The rear end of a hollow-shaft motor needs closing. The same piece holds the rear bearing and a brake. Heights are from the link's rim, z 0, with the brake toward −z.

- Motor housing: ends at z −27, bore Ø70, outside Ø77.96. M2 threads at radius 37: 15, 105, 195 and 300°. The link's bore round it is Ø78.
- Windings reach back to z −24, from radius 21.2 outward.
- Bearing 17 × 26 × 5 at z −28 to −23. A wave spring behind it, 1 high when fitted, pushes with 20 N.
- A Ø19.5 brake hub turns through the centre.
- Brake face at z −30; three M2.5 screws at radius 22 (30, 150, 270°) enter 4.5 mm. Brake torque 1 Nm.
- Three motor leads, 6.7 wide together, pass at 240°, radius 21.5, with their plug already on and a rubber edging 0.6 thick.
- Two per robot: 2,000 a year.

The rear bearing has to line up with the housing's bore, so I turn its seat and the Ø69.98 locating spigot on one part, from 6061-T6.

The rim is 3 thick and the spigot adds 2. That gives the brake screws 5 mm of metal and still clears the windings by 1. Only the bearing's boss, Ø31, rises further, inside the ring of windings. Its seat is 26.02, so the outer ring can slide and the spring can take up the play. A 1 mm lip with a Ø23 bore holds the spring and lets the brake hub turn freely.

The leads' plug won't go through a small hole, so the lead opening is a 9 mm notch cut in from the rim, and the leads are laid in from the side. With its edging it is 7.8 wide. The notch must meet the leads at 240°, and the uneven screw pattern lets the plate go on one way only.

The model, in CadQuery:

```python
"""Bearing plate 20."""

import math
import cadquery as cq

EDGE = 0.3
LEAD_IN = 0.5
FIT = 0.01
CLEAR = {2: 2.4, 2.5: 2.9, 3: 3.4, 4: 4.5, 5: 5.5}
BEARINGS = {"6803": (17, 26, 5, 19.9), "6804": (20, 32, 7, 23.8)}  # bore, outside, width, inner ring's outside


def spaced(count, first=0):
    return tuple(first + 360 * k / count for k in range(count))


PLATE_T, PLATE_SPIGOT, PLATE_BOSS_D, PLATE_LIP = 3, 2, 31, 1
PLATE_SCREWS = (15, 105, 195, 300)
REAR_BEARING = "6803"
SPRING_H = 1
SERVICE_R = 22  # radius of the brake screws' circle
BRAKE_SCREWS = spaced(3, 30)
LEAD_ANGLE = 240
LEAD_NOTCH_R = 19.5
LEAD_SLOT = 9
LEAD_CORNER = 2
BOARD_D = 56

STATOR = 70
STACK = 18
BODY = STATOR + 8
WALL_R = STATOR / 2 + 2
PLATE_Z = -STACK - 12  # the bearing plate's back


def polar(r, angle):
    return r * math.cos(math.radians(angle)), r * math.sin(math.radians(angle))


def circle_of(r, angles):
    return [polar(r, a) for a in angles]


def chamfered(corners):
    """An outline of (diameter, z) or (diameter, z, chamfer) as points (radius, z)."""
    points, out = [(c[0] / 2, c[1]) for c in corners], []
    for k, c in enumerate(corners):
        p = points[k]
        if len(c) == 2:
            out.append(p)
        else:
            out += [tuple(a + (b - a) * c[2] / math.dist(p, q) for a, b in zip(p, q)) for q in (points[k - 1], points[(k + 1) % len(points)])]
    return out


def plate_outline():
    _, outside, width, _ = BEARINGS[REAR_BEARING]
    z, top = PLATE_Z, PLATE_Z + PLATE_LIP + SPRING_H + width
    return [(outside - 3, z, EDGE), (BODY - 0.4, z, LEAD_IN), (BODY - 0.4, z + PLATE_T), (STATOR - 2 * FIT, z + PLATE_T), (STATOR - 2 * FIT, z + PLATE_T + PLATE_SPIGOT, LEAD_IN),
            (PLATE_BOSS_D, z + PLATE_T + PLATE_SPIGOT), (PLATE_BOSS_D, top, EDGE), (outside + 2 * FIT, top, LEAD_IN), (outside + 2 * FIT, z + PLATE_LIP), (outside - 3, z + PLATE_LIP)]


def lead_notch():
    """Open to the rim in plate, brake and board, so the motor's leads are laid in with their plugs on."""
    return (
        cq.Workplane("XY")
        .box(BOARD_D / 2, LEAD_SLOT, PLATE_T + PLATE_SPIGOT, centered=(False, True, False))
        .edges("|Z").fillet(LEAD_CORNER)
        .translate((LEAD_NOTCH_R, 0, PLATE_Z))
        .rotate((0, 0, 0), (0, 0, 1), LEAD_ANGLE)
    )


def make_bearing_plate():
    back = cq.Workplane("XY", origin=(0, 0, PLATE_Z))
    return (
        cq.Workplane("XZ")
        .polyline(chamfered(plate_outline())).close()
        .revolve(360, (0, 0), (0, 1))
        .copyWorkplane(back)
        .pushPoints(circle_of(WALL_R, PLATE_SCREWS))
        .circle(CLEAR[2] / 2).cutBlind(PLATE_T)
        .copyWorkplane(back)
        .pushPoints(circle_of(SERVICE_R, BRAKE_SCREWS))
        .circle(2.5 / 2).cutBlind(PLATE_T + PLATE_SPIGOT)
        .cut(lead_notch())
    )


result = make_bearing_plate()
```
